- Job: insulate a 12 kV current transformer's live parts, hold them in a fault, and carry two busbar ends.
- Datum: centre of the underside, which stands on a flat steel plate; x runs along the bars.
- Cast in: two busbar pads, 80 x 50 mm, centred at x ±75, faces 214 up; a primary reaching x ±124.5 and 187.5 up; wound rings 139 mm across, axis along x, 79 up.
- Also cast in: four M10 inserts on 140 x 60 in the underside; four M6 inserts facing +x at x 105.8, 16 up, y ±12.5 and ±37.5.
- Under the rings, cast in too: a steel cradle, 170 x 107 mm, 5 to 29 up, tied to them; the earth wire and straps; four secondary leads to the M6 inserts.
- Frame bolts at x ±133, y ±65 must be reachable.
- Load: 1,000 N sideways on each pad.
- Air clearance 120 mm, creepage 200 mm. Width at most 175 mm.
- Indoors, some damp. 6,000 a year.

The resin has to fill every gap round the windings and set without voids, so I use silica-filled epoxy, gelled under pressure in a steel mould.

The rings set the width: 155 mm leaves 8 mm over them. The primary sets the length: 270 mm leaves 10.5 mm beyond its joints. Down at the plate I cut the foot back to 210 mm, so the frame bolts' centres lie 28 mm from it.

The mould parts on the long middle plane. The bevelled corners and sloping shoulders open towards the pull, and the overhang is no undercut that way. Apart from those of the underside, the block's edges are rounded to 2 mm.

A 5 mm plinth lifts the pads off the top, and they stand 2 mm proud of it so that the bar seats on metal. From pad to terminal the surface path is about 225 mm. The terminals come out through a flat panel, 0.5 mm proud, formed by a loose plate.

The model, in build123d:

```python
"""Body. Here z = 0 is the floor under the 5 mm steel plate, so the underside, the brief's datum, is at z = 5."""

from functools import cache
from math import copysign, cos, radians, sin, sqrt, tan
from build123d import *

PLATE_T = 5
FIX_X = 140
FIX_Y = 60
BODY_L, BODY_W, FOOT_L, END_W, EDGE_R = 270, 155, 210, 90, 2
FOOT_Z, NOSE_Z, SHOULDER_Z, TOP_Z = 50, 69, 158, 212
PLINTH_L, PLINTH_W, PLINTH_H, PLINTH_R, PLINTH_BLEND = 245, 60, 5, 3, 1
PANEL_W, PANEL_H, PANEL_T, PANEL_R = 120, 38, 0.5, 3
PAD_L, PAD_W, PAD_R, PAD_X, PAD_PROUD, PAD_M, PAD_PITCH = 80, 50, 3, 75, 2, 12, 32
PAD_T, PAD_LAND, PAD_BEVEL, PAD_TAP, PAD_DRILL = 7, 5, 2.5, 21, 24
BOSS_L, BOSS_DOWN, BOSS_TOE = 22, 28, 4  # a boss under each thread; the toe keys it into the resin
TONGUE_T, TONGUE_DOWN, TONGUE_END, LAP = 5, 16, 43, 15
FORGE_STOCK, FORGE_DRAFT, FORGE_R, FORGE_CORNER, FORGE_EDGE = 1, 3, 3, 2.4, 1.5
PAD_Z = TOP_Z + PLINTH_H + PAD_PROUD
TERM_PITCH, TERM_Z, TERM_M, TERM_D, TERM_PROUD = 25, 21, 6, 12, 0.3
TERM_L, TERM_TAP, TERM_DRILL, TERM_GROOVE = 21, 11, 14, 16
TERM_X = FOOT_L / 2 + PANEL_T + TERM_PROUD
TERM_YS = [(i - 1.5) * TERM_PITCH for i in range(4)]
INSERT_M, INSERT_D, INSERT_L, INSERT_TAP, INSERT_DRILL = 10, 18, 28, 18, 22.5
COLLAR_D, COLLAR_H, INSERT_GROOVE, MOUTH_D = 24, 5, 9, 12
SPIGOT_D, SPIGOT_H = 20, 3  # the cradle's seat; its hole passes clear over the shank's knurl
GROOVE_W, GROOVE_DEEP, CHAMFER = 3, 1.5, 0.5  # both kinds of insert: takes the wire and keys the resin
BOND_D, SOLDER_T = 1.6, 0.02  # bonding wire
BOND_R = INSERT_D / 2 - GROOVE_DEEP + BOND_D / 2
TAP_DRILL = {6: 5, 8: 6.8, 10: 8.5, 12: 10.2}
DRILL_POINT = 140
PRIMARY_TURNS = 4
CORE_OD, CORE_ID, PROTECT_W, METER_W = 125, 85, 55, 25
CUSHION_T = 1
CASE_T = 1.5
WRAP_T = 1.5
COIL_T = 3
COIL_HEAP = 1
AXIS_Z, RING_GAP = 84, 4
CASED = CUSHION_T + CASE_T
WRAPPED = CASED + COIL_T + WRAP_T
COVER = WRAPPED + COIL_HEAP
RING_R, WINDOW_R = CORE_OD / 2 + WRAPPED, CORE_ID / 2 - COVER
CORE_R, CORE_BUILD = (CORE_OD + CORE_ID) / 4, (CORE_OD - CORE_ID) / 2
PROTECT_X, METER_X = -(METER_W + RING_GAP) / 2 - COVER, (PROTECT_W + RING_GAP) / 2 + COVER
GAP_ANGLE = 57
EXIT_SPREAD, EXIT_ASIDE, EXIT_CLEAR, EXIT_RUN = 3, 9, 6, 15  # where a secondary's leads leave its ring
SLEEVE_D, SLEEVE_BEND = 3.5, 7
STRAP_W, STRAP_T, STRAP_BEND, STRAP_UNDER, STRAP_PAST = 8, 0.25, 1, 0.4, 2
STRAP_FOOT = 8
STRAP_LEAVES = 70
CRADLE_T, CRADLE_BEND, CRADLE_R, SEAT_ANGLE, SEAT_OVER = 2, 2, 1, 40, 8
EAR_L, EAR_W, SPINE_W, VENT_L, VENT_W, KNURL_FIT = 30, 92, 42, 110, 22, 0.1
TIE_W, TIE_T, PACKER_T = 10, 1, 2
CRADLE_Z = PLATE_T + COLLAR_H
SEAT, SEAT_R = radians(SEAT_ANGLE), RING_R + PACKER_T
SEAT_RUN = (AXIS_Z - SEAT_R * cos(SEAT) - CRADLE_Z - CRADLE_T) / sin(SEAT)
SEAT_Y = SEAT_R * sin(SEAT) - SEAT_RUN * cos(SEAT)
ARMS = [(PROTECT_X, PROTECT_W), (METER_X, METER_W)]
TAPES, TAPE_W, TAPE_T, GLASS_T, LOOP_WRAP_T, JOINT_WRAP_T = 15, 16, 0.5, 0.5, 2, 1.5
LOOP_L, LOOP_TOP, LOOP_H, LOOP_R = 206, 144, 76, 20  # inside; the ends slope away from the tails to let the brazing tongs in
TURN_W, TURN_T = TAPE_W + GLASS_T, TAPES * TAPE_T + GLASS_T
BUILD = PRIMARY_TURNS // 2 * TURN_T
LOOP_Z = AXIS_Z + BUILD / 2 + LOOP_R  # where the tails leave the loop
TAIL_X, TAIL_TOP = LOOP_L / 2 + BUILD, PAD_Z - TONGUE_END + LAP
TONGUE_X = TAIL_X - 2 * GLASS_T  # the lap is bare and pressed tight
DOWN = (Align.CENTER, Align.CENTER, Align.MAX)
PROTECT_AT = Plane((PROTECT_X, 0, AXIS_Z), (0, 0, -1), (1, 0, 0)).location
METER_AT = Plane((METER_X, 0, AXIS_Z), (0, 0, -1), (-1, 0, 0)).location
RINGS = [(PROTECT_AT, PROTECT_W), (METER_AT, METER_W)]
TIES_AT = [Rot(Z=side * SEAT_ANGLE) * Rot(X=90) for side in (-1, 1)]
ENDS = [Rot(Z=180), Rot(Z=0)]  # P1, P2
PADS_AT = [end * Pos(PAD_X, 0, PAD_Z) for end in ENDS]
TAILS_AT = [end * Pos(TAIL_X - TURN_T / 2, TURN_W / 2, TAIL_TOP) for end in ENDS]
TERMS_AT = [Pos(TERM_X, y, TERM_Z) * Rot(Y=90) for y in TERM_YS]
INSERTS_AT = [at * Pos(Z=PLATE_T) * Rot(X=180) for at in GridLocations(FIX_X, FIX_Y, 2, 2)]
CRADLE_AT, BOND_AT = Pos(Z=CRADLE_Z), Pos(Z=PLATE_T + INSERT_GROOVE + GROOVE_W / 2)


def tapped_hole(m, tap, drill):
    """A blind thread that goes down from z = 0, with its drilled end."""
    r = TAP_DRILL[m] / 2
    tip = drill + r / tan(radians(DRILL_POINT / 2))
    with BuildPart() as hole:
        with BuildSketch(Plane.XZ):
            Polygon((0, 0), (0, -tip), (r, -drill), (r, -tap), (m / 2, -tap), (m / 2, 0), align=None)
        revolve(axis=Axis.Z)
    return hole.part


def tube(outside, inside, width):
    with BuildPart() as ring:
        Cylinder(outside / 2, width)
        Hole(inside / 2)
    return ring.part


def over_coil(width, layer):
    """The solid ring that a wound core fills, to so far over the core's rim."""
    with BuildPart() as ring:
        with BuildSketch(Plane.XZ), Locations((CORE_R - COIL_HEAP / 2, 0)):
            RectangleRounded(CORE_BUILD + 2 * layer + COIL_HEAP, width + 2 * (layer + COIL_HEAP), layer)
        revolve(axis=Axis.Z)
    return ring.part


def strap_way():
    """The middle line of an earth strap. It stays open and lies along the core, so it is no turn."""
    on_core, on_ring = (CORE_OD + STRAP_T) / 2, RING_R - STRAP_UNDER - STRAP_T / 2
    on_wire = AXIS_Z - BOND_AT.position.Z - (BOND_D + STRAP_T) / 2
    with BuildLine() as way:
        foot = CenterArc((0, 0), on_core, GAP_ANGLE - STRAP_FOOT, STRAP_FOOT)
        hoop = CenterArc((0, 0), on_ring, GAP_ANGLE, 360 - STRAP_LEAVES - GAP_ANGLE)
        Line(foot @ 1, hoop @ 0)
        drop = PolarLine(hoop @ 1, (on_wire - (hoop @ 1).X) / sin(radians(STRAP_LEAVES)), 90 - STRAP_LEAVES)
        Line(drop @ 1, (on_wire, STRAP_PAST - FIX_Y / 2 - BOND_R))
        fillet([way.vertices().sort_by_distance(corner)[0] for corner in (foot @ 1, hoop @ 0, drop @ 1)], STRAP_BEND)
    return way.wire()


def make_earth_strap():
    way = strap_way()
    with BuildPart() as strap:
        with BuildSketch(Plane(way @ 0, (0, 0, 1), way % 0)):
            Rectangle(STRAP_W, STRAP_T)
        sweep(path=way)
    return strap.part


def lead_way(terminal):
    """The corners of a secondary lead, from its winding to the axis of its insert."""
    y, angle = TERM_YS[terminal], radians(GAP_ANGLE + (EXIT_SPREAD if terminal in (1, 2) else -EXIT_SPREAD))
    centre = Vector((PROTECT_X if y > 0 else METER_X) + EXIT_ASIDE, 0, AXIS_Z)
    outward = Vector(0, copysign(sin(angle), y), -cos(angle))
    clear = centre + outward * (RING_R + EXIT_CLEAR) + (EXIT_RUN, 0, 0)
    x = TERM_X - TERM_GROOVE - GROOVE_W / 2
    return [centre + outward * (RING_R - WRAP_T), clear, Vector(x, clear.Y, clear.Z), Vector(x, y, clear.Z), Vector(x, y, TERM_Z)]


def lead_rooms():
    with BuildPart() as rooms:
        for terminal in range(len(TERM_YS)):
            start, *onward = lead_way(terminal)
            with BuildLine() as way:
                FilletPolyline(start + (start - onward[0]).normalized() * COIL_T, *onward, radius=SLEEVE_BEND)
            with BuildSketch(Plane(way.line @ 0, z_dir=way.line % 0)):
                Circle(SLEEVE_D / 2)
            sweep(path=way.line)
    return rooms.solids()


def tie_room(width, layer):
    """What a tie encloses: a ring's section and an arm of the cradle."""
    inner, outer = sqrt(WINDOW_R**2 - (TIE_W / 2)**2), SEAT_R + CRADLE_T
    with BuildPart() as room:
        with BuildSketch(), Locations(((inner + outer) / 2, 0)):
            RectangleRounded(outer - inner + 2 * layer, width + 2 * (COVER + layer), WRAPPED + layer)
        extrude(amount=TIE_W / 2, both=True)
    return room.part


def make_cradle():
    arm = SEAT_RUN + SEAT_OVER
    tip_y, tip_z = SEAT_Y + arm * cos(SEAT), CRADLE_T + arm * sin(SEAT)
    with BuildPart() as cradle:
        with BuildSketch():
            Rectangle(FIX_X, SPINE_W)
            with GridLocations(FIX_X, 0, 2, 1):
                Rectangle(EAR_L, EAR_W)
        extrude(amount=CRADLE_T)
        for x, width in ARMS:
            with BuildSketch(Plane.YZ.offset(x)):
                with BuildLine():
                    FilletPolyline((-tip_y, tip_z), (-SEAT_Y, CRADLE_T), (SEAT_Y, CRADLE_T), (tip_y, tip_z), radius=CRADLE_BEND)
                    offset(amount=CRADLE_T, side=Side.RIGHT)
                make_face()
            extrude(amount=width / 2, both=True)
        corners = [edge for edge in cradle.edges().filter_by(GeomType.LINE) if abs(edge.length - CRADLE_T) < 0.001]
        fillet(corners, CRADLE_R)
        with BuildSketch():
            SlotOverall(VENT_L, VENT_W)  # lets the resin through
            with GridLocations(FIX_X, FIX_Y, 2, 2):
                Circle((SPIGOT_D - KNURL_FIT) / 2)
        extrude(amount=CRADLE_T, mode=Mode.SUBTRACT)
    return cradle.part


@cache
def pad_forging():  # parts on the long middle plane; the thin tongue keeps the braze's heat from the plated face and threads
    near, far, lap = (PAD_PITCH - BOSS_L) / 2, (PAD_PITCH + BOSS_L) / 2, TONGUE_X - PAD_X
    wide, under = PAD_W / 2 + FORGE_STOCK, TONGUE_DOWN + TONGUE_T
    stock = FORGE_STOCK + wide * tan(radians(FORGE_DRAFT))
    with BuildPart() as forging:
        with BuildSketch(Plane.XZ) as side:  # the inner boss, and the outer one with the tongue
            Polygon((-far, 0), (-far - BOSS_TOE, -BOSS_DOWN), (-near, -BOSS_DOWN), (-near, 0), align=None)
            Polygon((near, 0), (near, -BOSS_DOWN), (far, -BOSS_DOWN), (far, -under), (lap, -under), (lap, -TONGUE_END),
                    (lap + TONGUE_T, -TONGUE_END), (lap + TONGUE_T, -TONGUE_DOWN), (far, -TONGUE_DOWN), (far, 0), align=None)
            fillet(side.vertices(), FORGE_CORNER)
        extrude(amount=TURN_W, taper=FORGE_DRAFT)
        fillet(forging.edges().group_by(Axis.Y)[0], FORGE_EDGE)
        with BuildSketch(Plane.XZ), Locations((0, (stock - PAD_T) / 2)):  # the flange
            RectangleRounded(PAD_L + 2 * stock, PAD_T + stock, FORGE_R)
        extrude(amount=wide, taper=FORGE_DRAFT)
        fillet(forging.edges(Select.NEW), FORGE_R)
        fillet(forging.edges().group_by(Axis.Y)[0], FORGE_EDGE)
        mirror(about=Plane.XZ)
    return forging.part


def make_primary_pad():
    hole = tapped_hole(PAD_M, PAD_TAP, PAD_DRILL)
    with BuildPart() as pad:
        with BuildSketch():
            RectangleRounded(PAD_L, PAD_W, PAD_R)
        extrude(amount=-PAD_LAND)
        extrude(pad.faces().sort_by(Axis.Z)[0], PAD_BEVEL, taper=45)  # no sharp edge lies in the resin
        with Locations((0, 0, -PAD_LAND - PAD_BEVEL)):  # the rest stays as forged
            Box(2 * PAD_L, PAD_W, TONGUE_END, align=DOWN)
        add(pad_forging(), mode=Mode.INTERSECT)
        with GridLocations(PAD_PITCH, 0, 2, 1):
            add(hole, mode=Mode.SUBTRACT)
    return pad.part


def primary_loop(layer):
    """The room that the four turns fill, with a layer on them."""
    low, high, rise = LOOP_L / 2 - LOOP_R, LOOP_TOP / 2 - LOOP_R, LOOP_H - 2 * LOOP_R
    with BuildPart() as loop:
        for radius, mode in ((LOOP_R + BUILD + layer, Mode.ADD), (LOOP_R - layer, Mode.SUBTRACT)):
            with BuildSketch(Plane.XZ), Locations((0, LOOP_Z)):
                Polygon((-low, 0), (low, 0), (high, rise), (-high, rise), align=None)
                offset(amount=radius)
            extrude(amount=TURN_W + layer, both=True, mode=mode)
        if layer:
            fillet(loop.edges().filter_by(Plane.XZ), layer)
    return loop.part


def wrapped_joint():
    more, start = 2 * JOINT_WRAP_T, LOOP_Z + LOOP_R / 2
    inner, outer = TAIL_X - TURN_T, TONGUE_X + TONGUE_T
    with BuildPart() as joint:
        with Locations(((inner + outer) / 2, 0, TAIL_TOP - LAP / 2)):  # round lap and tongue
            Box(outer - inner + more, 2 * TURN_W + more, LAP + more)
        with Locations(TAILS_AT[1]):  # and down the tail
            Box(TURN_T + more, TURN_W + more, TAIL_TOP - start, align=DOWN)
        fillet(joint.edges().filter_by(Axis.Z) + joint.edges().group_by(Axis.Z)[-1], JOINT_WRAP_T)
    return joint.part


def make_terminal_insert():
    with BuildPart() as insert:
        Cylinder(TERM_D / 2, TERM_L, align=DOWN)
        chamfer(insert.edges().sort_by(Axis.Z)[0], CHAMFER)
        with Locations((0, 0, -TERM_GROOVE - GROOVE_W / 2)):
            add(tube(TERM_D, TERM_D - 2 * GROOVE_DEEP, GROOVE_W), mode=Mode.SUBTRACT)
        add(tapped_hole(TERM_M, TERM_TAP, TERM_DRILL), mode=Mode.SUBTRACT)
    return insert.part


def make_base_insert():
    with BuildPart() as insert:
        Cylinder(INSERT_D / 2, INSERT_L, align=DOWN)
        chamfer(insert.edges().sort_by(Axis.Z)[0], CHAMFER)
        Cylinder(SPIGOT_D / 2, COLLAR_H + SPIGOT_H, align=DOWN)
        chamfer(insert.edges(Select.LAST).filter_by(GeomType.CIRCLE).group_by(SortBy.RADIUS)[-1].sort_by(Axis.Z)[0], CHAMFER)
        Cylinder(COLLAR_D / 2, COLLAR_H, align=DOWN)
        with Locations((0, 0, -INSERT_GROOVE - GROOVE_W / 2)):
            add(tube(INSERT_D, INSERT_D - 2 * GROOVE_DEEP, GROOVE_W), mode=Mode.SUBTRACT)
        add(tapped_hole(INSERT_M, INSERT_TAP, INSERT_DRILL), mode=Mode.SUBTRACT)
        Cone(0, MOUTH_D / 2, MOUTH_D / 2, align=DOWN, mode=Mode.SUBTRACT)  # clears the neck of the screw's head
    return insert.part


def make_bonding_wire(d=BOND_D):  # joins both earth straps to the four base inserts
    x, y = FIX_X / 2 + BOND_R, FIX_Y / 2 + BOND_R
    end = FIX_Y / 2 - BOND_R
    with BuildPart() as wire:
        with BuildLine():
            FilletPolyline((x, end), (x, y), (-x, y), (-x, -y), (x, -y), (x, -end), radius=BOND_R)
        with BuildSketch(Plane((x, end, 0), z_dir=(0, 1, 0))):
            Circle(d / 2)
        sweep()
    return wire.part


half, foot, wide, end = BODY_L / 2, FOOT_L / 2, BODY_W / 2, END_W / 2
rooms = [  # for all that is cast in
    *[at * room for at, w in RINGS for room in (over_coil(w, WRAPPED), make_earth_strap(), *TIES_AT * tie_room(w, TIE_T))],
    primary_loop(LOOP_WRAP_T), *ENDS * wrapped_joint(), *PADS_AT * make_primary_pad(),
    CRADLE_AT * make_cradle(), BOND_AT * make_bonding_wire(BOND_D + 2 * SOLDER_T), *lead_rooms(),
    *TERMS_AT * make_terminal_insert(), *INSERTS_AT * make_base_insert()]
with BuildPart() as body:
    with BuildSketch(Plane.XY.offset(PLATE_T)):  # plan with bevelled corners
        Polygon((0, -wide), (foot, -wide), (half, -end), (half, end), (foot, wide), (0, wide), align=None)
        mirror(about=Plane.YZ)
    extrude(amount=TOP_Z - PLATE_T)
    with BuildSketch(Plane.YZ):  # sloped shoulders
        Polygon((wide, SHOULDER_Z), (wide, TOP_Z), (end, TOP_Z), align=None)
        mirror(about=Plane.YZ)
    extrude(amount=half, both=True, mode=Mode.SUBTRACT)
    with BuildSketch(Plane.XZ):  # the ends overhang the foot
        Polygon((foot, 0), (half, 0), (half, NOSE_Z), (foot, FOOT_Z), align=None)
        mirror(about=Plane.YZ)
    extrude(amount=wide, both=True, mode=Mode.SUBTRACT)
    fillet(body.edges() - body.edges().group_by(Axis.Z)[0], EDGE_R)
    with BuildSketch(Plane.XY.offset(TOP_Z)):  # plinth
        RectangleRounded(PLINTH_L, PLINTH_W, PLINTH_R)
    extrude(amount=PLINTH_H)
    fillet(body.edges(Select.LAST).filter_by(Plane.XY), PLINTH_BLEND)
    with BuildSketch(Plane.YZ.offset(foot)) as panel, Locations((0, PLATE_T + PANEL_H / 2)):  # terminal panel
        Rectangle(PANEL_W, PANEL_H)
        fillet(panel.vertices().group_by(Axis.Y)[-1], PANEL_R)
    extrude(amount=PANEL_T)
    add(rooms, mode=Mode.SUBTRACT)

result = body.solids().sort_by(SortBy.VOLUME)[-1]  # the mould's screws keep resin out of the threads
```
